- Job: close the gap between a plastic frame and the heat sink below it in a thermal cycler, so that damp room air stays away from the cold sample blocks inside the frame.
- Frame: a flat rim, 121 x 109 mm outside and 2 mm wide, held 2.8 mm above the sink.
- Sink: flat aluminium, 156 x 140 mm, reaching past the rim on all sides. It can reach 85 °C.
- Nine leads, up to 1.6 mm thick, cross under one of the long sides.
- The seal travels with the frame when that is lowered into place.
- Nothing moves after assembly.
- 4,000 a year.

The seal must fill 2.8 mm everywhere and still close round leads that take up 1.6 mm of it. Solid rubber would ride up on the leads and leave gaps beside them, so this is soft foam, self-adhesive on the frame's side. Its cells must be closed, as open ones would let the damp air through, and it lies on a sink that can reach 85 °C. Closed-cell silicone foam suits both.

It is 4 mm thick. Along the plain rim it is squeezed by 30%. Over a lead only 1.2 mm is left, a squeeze of 70%, which is the hardest spot and the reason for a soft grade.

The ring is 123 x 111 mm outside and 114.4 x 102.4 mm inside, so 4.3 mm wide. It stands out past the 2 mm rim by 1 mm outside and 1.3 mm inside, which forgives a ring stuck on slightly askew. A flat outline with one thickness comes straight off a steel-rule die.

CAD program (build123d, mm):

```python
"""Gasket."""

from build123d import *

DRAFT = 0.6
CLAMP = (121, 109)
GASKET_T = 4
CUT = Mode.SUBTRACT


def pad(size, start, end, at=(0, 0), r=0, draft=DRAFT, on=Plane.XY):
    """A block (width, length) or a post (diameter) that has its size at height start and narrows toward end."""
    with BuildPart() as block:
        with BuildSketch(Plane(on.from_local_coords((*at, start)), on.x_dir, on.z_dir * (1 if end > start else -1))):
            if not isinstance(size, tuple):
                Circle(size / 2)
            elif r:
                RectangleRounded(*size, r)
            else:
                Rectangle(*size)
        extrude(amount=abs(end - start), taper=draft)
    return block.part


def grown(size, by):
    return tuple(s + 2 * by for s in size[:2])


with BuildPart() as gasket:
    add(pad(grown(CLAMP, 1), 0, GASKET_T, r=3, draft=0))
    add(pad(grown(CLAMP, -3.3), 0, GASKET_T, r=1, draft=0), mode=CUT)

result = gasket.part
```
